- Job: close the drive-end oil sump of a Roots booster, hold its shaft seal and carry the overhung motor.
- Datum: joint face on the end plate, at port height. Shafts lie 76.2 mm above and below.
- Inside, the lower shaft has a 176 mm oil disc and a nut ending 38.5 mm deep. Over the upper shaft an open trough, 64 mm wide, reaches 54 mm deep and must be fed with splashed oil.
- Joint: 10 mm pins 150 mm either side; twenty M10 screws, 148 mm from the shaft axes and the line joining them.
- On the lower axis, 73 mm out, sit a seal carrier (spigot 75 x 21 mm, four M6 on 98 mm) and the motor adapter (190 mm foot, eight M10 on 169 mm).
- The carrier must come out without draining oil, which stands 135 mm below the datum and must be visible.
- Motor: 77 kg acting 409 mm beyond the adapter's seat, 310 N m; 48.8 turns a second.
- 400 a year.

Stiffness decides this cover, because a 77 kg motor hangs from it. Strength is easy: 310 N m on eight screws pulls the worst one with 2 × 310 / (8 × 0.0845) = 0.9 kN. It is sand cast in iron and stress relieved, and the carrier's bore and the pin holes are finished in one set-up.

- **Wall and pad:** 15 mm walls, and a 30 mm pad that spans from wall to wall under seal and motor. I estimate the motor's first rocking mode near 70 Hz, still to be tested on a real deck. The pad also keeps the M10 holes, drilled 27 mm deep, blind to the oil.
- **Depth:** the pad leaves 43 mm inside, 4.5 mm beyond the nut.
- **Carrier bore:** 75 mm. Its lowest point is 21 mm above the oil, so the seal comes out with the sump full.
- **Crown:** two ribs beside the filler's gutter stop oil driven over the roof and drip it into the trough.
- **Sight glass:** M20x1.5 in the side, centred on the oil level.

The model, in CadQuery:

```python
"""Drive cover."""

import math
import cadquery as cq

CENTRES = 152.4
HALF = CENTRES / 2
DRAFT = 1
CAST_FILLET = 5
EDGE_ROUND = 3
LEAD_IN, LEAD_ANGLE = 1, 30
DIAGONALS = (4, 45)  # a square of screws: their number, and the angle of the first
PITCH = {4: 0.7, 5: 0.8, 6: 1, 8: 1.25, 10: 1.5, 12: 1.75, 16: 2}
CLEAR = {5: 5.5, 6: 6.6, 8: 9, 10: 11}
COUNTERBORE = {8: 15, 10: 18}
FLANGE_R = 165
EAR_Z = 149
TIE_THREAD, TIE_R, TIES_PER_END, TIE_Z = 10, 148, 8, 53
JACK = (130, 137)
JACK_THREAD = 10
DOWEL_Y = 150
DOWEL_D = 10
FIXTURE_RECESS = (14, 4.5)  # sinks the head of a fixture screw under a joint face
OVAL_RING_R, OVAL_CORD = 129.8, 3.5
GROOVE = {2: (2.7, 1.55), 3: (4, 2.3), 3.5: (4.6, 2.7)}  # width and depth for each cord
GEAR_FLANGE_T, DRIVE_FLANGE_T = 14, 20
COVER_WALL, TIE_SEAT = 8, 8
DOME_R, DOME_DRAFT, DOME_ROUND = 117, 7.5, 12
DRIVE_COVER_DEPTH, DRIVE_WALL, MOTOR_PAD_T, MOTOR_PAD_TOP, MOTOR_PAD_RAMP = 73, 15, 30, 26, 24
DRIP_RIB_AT, DRIP_RIB_Y, DRIP_RIB_Z = 6, 18, 158
BOSS_FLARE = 20
OIL_BOSS_R = 14
OIL_BOSS_FACE = 204
DRIVE_OIL_AT = 38
DRIVE_GLASS_AT, DRIVE_GLASS_R, DRIVE_GLASS_DEPTH = (36, -113, -135), 15, 42  # clear of the key for the cover screws
CARRIER_THREAD, CARRIER_TAP, ADAPTER_THREAD, ADAPTER_TAP = 6, 12, 10, 20
CARRIER_SPIGOT = 75
CARRIER_CIRCLE = 98
ADAPTER_CIRCLE = 169
ADAPTER_SCREWS = 8
OIL_PLUG = (16, 1.5, 12, 21, 3, 17, 6, 1.5, 20)
SMALL_GLASS = (20, 1.5, 12, 25, 2, 22, 7, 1.5, 24)
LOW_HEAD = 6  # DIN 7984 M10


def tan(angle):
    return math.tan(math.radians(angle))


def polar(radius, angle):
    return radius * math.cos(math.radians(angle)), radius * math.sin(math.radians(angle))


def circle_of(diameter, count, start):
    return [polar(diameter / 2, start + 360 * k / count) for k in range(count)]


def facing(point, way):
    """A workplane whose z axis points out of a face."""
    return cq.Workplane(cq.Plane(point, (1, 0, 0), way))


TIES = [(y, s * (HALF + z)) for s in (1, -1) for y, z in circle_of(2 * TIE_R, 2 * TIES_PER_END, 90 / TIES_PER_END)[:TIES_PER_END]]
TIES += [(a * TIE_R, b * TIE_Z) for a in (1, -1) for b in (1, -1)]
COVER_JACKS = [(side * JACK[0], -side * JACK[1]) for side in (1, -1)]
ADAPTER_HOLES = circle_of(ADAPTER_CIRCLE, ADAPTER_SCREWS, 180 / ADAPTER_SCREWS)


def outline(*corners):
    """A sketch through corners (u, v) or (u, v, radius)."""
    points = [c[:2] for c in corners]
    sketch = cq.Sketch().polygon(points + points[:1])
    for u, v, radius in (c for c in corners if len(c) == 3):
        sketch = sketch.reset().vertices(cq.selectors.NearestToPointSelector((u, v, 0))).fillet(radius)
    return sketch.reset()


def turned(*corners):
    """A solid about z from corners (r, z)."""
    return cq.Workplane("XZ").polyline(corners).close().revolve(360, (0, 0, 0), (0, 1, 0))


def oval(section):
    """A section (x, r) carried round both shafts: two half turns and two straights."""
    start = cq.Workplane("XY", origin=(0, 0, HALF)).placeSketch(section)
    half = start.revolve(180, (0, 0, 0), (1, 0, 0)).union(start.extrude(-CENTRES))
    return half.union(half.rotate((0, 0, 0), (1, 0, 0), 180))


def drilled(d, depth, point=118):
    return turned((0, 0), (d / 2, 0), (d / 2, -depth), (0, -depth - d / 2 / tan(point / 2)))


def tapped(d, depth):
    """A blind tapped hole under z = 0, drilled three pitches deeper."""
    pitch = PITCH[d]
    core, floor = round(d - pitch, 1) / 2, depth + 3 * pitch
    return turned((0, 0), (d / 2, 0), (d / 2, -depth), (core, -depth), (core, -floor), (0, -floor - 0.6 * core))


def placed(tool, workplane, points):
    """Copies of a tool at points of a workplane."""
    return workplane.pushPoints(points).eachpoint(lambda loc: tool.val().moved(loc), True)


def seams(body, *parts):
    """The edges of a body that none of its parts had."""
    old = cq.Compound.makeCompound([e for part in parts for e in part.edges().vals()])
    return body.edges().filter(lambda e: old.distance(cq.Vertex.makeVertex(*e.positionAt(0.5).toTuple())) > 0.01)


def flange_outline():
    """The oval flange with its four ears."""
    root = math.sqrt(FLANGE_R**2 - (EAR_Z - HALF) ** 2)
    return (
        cq.Sketch()
        .segment((root, -EAR_Z), (FLANGE_R, -EAR_Z))
        .segment((FLANGE_R, EAR_Z))
        .segment((root, EAR_Z))
        .arc((root, EAR_Z), (0.0, HALF + FLANGE_R), (-root, EAR_Z))
        .segment((-FLANGE_R, EAR_Z))
        .segment((-FLANGE_R, -EAR_Z))
        .segment((-root, -EAR_Z))
        .arc((-root, -EAR_Z), (0.0, -HALF - FLANGE_R), (root, -EAR_Z))
        .assemble()
        .vertices(cq.selectors.BoxSelector((-root - 1, -EAR_Z - 1, -1), (root + 1, EAR_Z + 1, 1)))
        .fillet(CAST_FILLET)
        .reset()
        .vertices("<X or >X")
        .fillet(EDGE_ROUND + 1)
        .reset()
    )


def boss_outline(workplane, at, radius, start=0):
    """A round boss at u = at, run back to the parting so that it draws."""
    flare = (at - start) * tan(2 * DRAFT)
    return (
        workplane.moveTo(at, radius)
        .lineTo(start, radius + flare)
        .lineTo(start, -radius - flare)
        .lineTo(at, -radius)
        .tangentArcPoint((at, radius), relative=False)
        .close()
    )


def oval_groove(x, way):
    width, depth = GROOVE[OVAL_CORD]
    inner, outer = OVAL_RING_R - width / 2, OVAL_RING_R + width / 2
    return oval(outline((x, inner), (x + way * depth, inner), (x + way * depth, outer), (x, outer)))


def dome(depth, wall=0):
    """The oval dome of a cover, or the room inside it."""
    radius = lambda x: DOME_R - wall - (x - GEAR_FLANGE_T) * tan(DOME_DRAFT)
    return oval(outline((0, 0), (depth - wall, 0), (depth - wall, radius(depth - wall), max(DOME_ROUND - wall, CAST_FILLET)), (0, radius(0))))


def cover_boss(middle, way, radius, flare=BOSS_FLARE):
    """A boss that widens from its face down into the dome and runs back to the flange."""
    rise = DOME_R / 2
    foot = facing(cq.Vector(0, *middle[1:]) - cq.Vector(*way) * rise, way)
    profile = boss_outline(foot, middle[0], radius + rise * tan(flare), -rise)
    if way[2] > 0:
        boss = profile.extrude(rise, taper=flare)
    else:
        base = profile.val()
        top = base.offset2D(-rise * tan(flare), "intersection")[0].moved(cq.Location(cq.Vector(*way) * rise))
        boss = cq.Workplane(obj=cq.Solid.makeLoft([base, top], True))
    return boss.intersect(cq.Workplane("YZ").rect(1000, 1000).extrude(500))


def cover_casting(depth, flange_t, oil_at, bosses):
    """A solid cover: dome, bosses and flange."""
    cover = dome(depth)
    for boss in [cover_boss((oil_at, 0, way * OIL_BOSS_FACE), (0, 0, way), OIL_BOSS_R) for way in (1, -1)] + bosses:
        joined = cover.union(boss)
        cover = seams(joined, cover, boss).filter(lambda e: e.positionAt(0.5).x > 0.01).fillet(CAST_FILLET - 1)
    flange = (
        cq.Workplane("YZ")
        .placeSketch(flange_outline())
        .extrude(flange_t, taper=DRAFT)
        .faces(">X")
        .edges()
        .fillet(EDGE_ROUND)
    )
    cover = cover.union(flange)
    face = cover.faces("|X").faces(">X[1]").val()
    return cover.newObject(face.innerWires()[0].Edges()).fillet(EDGE_ROUND)


def cover_cuts(cover, flange_t, oil_at):
    """What is machined round the joint: groove, screw, dowel and jacking holes, filler and drain."""
    joint = cq.Workplane("YZ")
    seat = cq.Workplane("YZ", origin=(TIE_SEAT, 0, 0))
    recess = drilled(*FIXTURE_RECESS).rotate((0, 0, 0), (1, 0, 0), 180)
    cover = (
        cover.cut(oval_groove(0, 1))
        .cut(joint.pushPoints(TIES).circle(CLEAR[TIE_THREAD] / 2).extrude(TIE_SEAT))
        .cut(seat.pushPoints(TIES).circle(COUNTERBORE[TIE_THREAD] / 2).extrude(flange_t - TIE_SEAT + LOW_HEAD))
        .cut(joint.pushPoints([(DOWEL_Y, 0), (-DOWEL_Y, 0)]).circle(DOWEL_D / 2).extrude(flange_t))
        .cut(joint.pushPoints(COVER_JACKS).circle(JACK_THREAD / 2).extrude(flange_t))
        .cut(placed(recess, joint, COVER_JACKS))
    )
    # the filler lies over the cover's centre of mass, and takes an eye bolt when the cover comes off: M16x1.5, not the common M16x2
    for way in (1, -1):
        face = facing((oil_at, 0, way * OIL_BOSS_FACE), (0, 0, way))
        cover = cover.cut(face.circle(OIL_PLUG[0] / 2).extrude(-OIL_PLUG[2] - COVER_WALL))
    return cover


def cover_room(inside, depth, oil_at):
    """The inside of a cover, with the gutters that lead to filler and drain."""
    reach = OIL_BOSS_FACE - OIL_PLUG[2]
    slope = depth * tan(2 * DRAFT)
    ends = (
        cq.Workplane("XZ", origin=(0, OIL_BOSS_R, 0))
        .polyline([(0, -reach - 1), (depth, slope - reach - 1), (depth, reach + 1 - slope), (0, reach + 1)])
        .close()
        .extrude(2 * OIL_BOSS_R)
    )
    gutter = (
        boss_outline(cq.Workplane("XY", origin=(0, 0, -reach - 2)), oil_at, OIL_PLUG[0] / 2 + 0.5)
        .extrude(2 * (reach + 2))
        .intersect(ends)
        .edges()
        .filter(lambda e: e.Center().x > 0.01 and abs(e.Center().z) > HALF)
        .fillet(EDGE_ROUND)
    )
    return inside.union(gutter)


def drive_cover_casting():
    glass_boss = cover_boss(DRIVE_GLASS_AT, (0, -1, 0), DRIVE_GLASS_R, 3 * DRAFT)
    pad, roof, crown = DRIVE_COVER_DEPTH - MOTOR_PAD_T, DRIVE_COVER_DEPTH - DRIVE_WALL, HALF + DOME_R
    room = dome(DRIVE_COVER_DEPTH, DRIVE_WALL)
    # the pad that carries seal and motor spans from wall to wall
    motor_pad = (
        cq.Workplane("XZ", origin=(0, DOME_R, 0))
        .placeSketch(outline((pad, -crown), (DRIVE_COVER_DEPTH, -crown), (DRIVE_COVER_DEPTH, MOTOR_PAD_TOP + 2 * MOTOR_PAD_RAMP), (pad, MOTOR_PAD_TOP, 4 * CAST_FILLET)))
        .extrude(2 * DOME_R)
    )
    room = seams(room.cut(motor_pad), room, motor_pad).fillet(EDGE_ROUND)
    # ribs beside the filler's gutter stop the oil that the slinger drives over the crown, and drip it into the trough
    ribs = (
        cq.Workplane("YZ", origin=(roof, 0, 0))
        .placeSketch(outline((-DRIP_RIB_Y, DRIP_RIB_Z, CAST_FILLET), (DRIP_RIB_Y, DRIP_RIB_Z, CAST_FILLET), (DRIP_RIB_Y, crown), (-DRIP_RIB_Y, crown)))
        .extrude(DRIP_RIB_AT - roof, taper=1.5 * DRAFT)
    )
    room = seams(room.cut(ribs), room, ribs).fillet(EDGE_ROUND)
    cover = cover_casting(DRIVE_COVER_DEPTH, DRIVE_FLANGE_T, DRIVE_OIL_AT, [glass_boss])
    return cover.cut(cover_room(room, DRIVE_COVER_DEPTH, DRIVE_OIL_AT))


def make_drive_cover():
    cover = cover_cuts(drive_cover_casting(), DRIVE_FLANGE_T, DRIVE_OIL_AT)
    glass = facing(DRIVE_GLASS_AT, (0, -1, 0))
    glass_drill = drilled(SMALL_GLASS[0] - SMALL_GLASS[1], DRIVE_GLASS_DEPTH + 2 * SMALL_GLASS[1], 140)
    motor = cq.Workplane("YZ", origin=(DRIVE_COVER_DEPTH, 0, -HALF))
    spigot = turned(
        (0, -MOTOR_PAD_T),
        (CARRIER_SPIGOT / 2, -MOTOR_PAD_T),
        (CARRIER_SPIGOT / 2, -LEAD_IN),
        (CARRIER_SPIGOT / 2 + LEAD_IN * tan(LEAD_ANGLE), 0),
        (0, 0),
    )
    return (
        cover.cut(glass.circle(SMALL_GLASS[0] / 2).extrude(-DRIVE_GLASS_DEPTH))
        .cut(placed(glass_drill, glass, [(0, 0)]))
        .cut(placed(spigot, motor, [(0, 0)]))
        .cut(placed(tapped(CARRIER_THREAD, CARRIER_TAP), motor, circle_of(CARRIER_CIRCLE, *DIAGONALS)))
        .cut(placed(tapped(ADAPTER_THREAD, ADAPTER_TAP), motor, ADAPTER_HOLES))
    )


result = make_drive_cover()
```
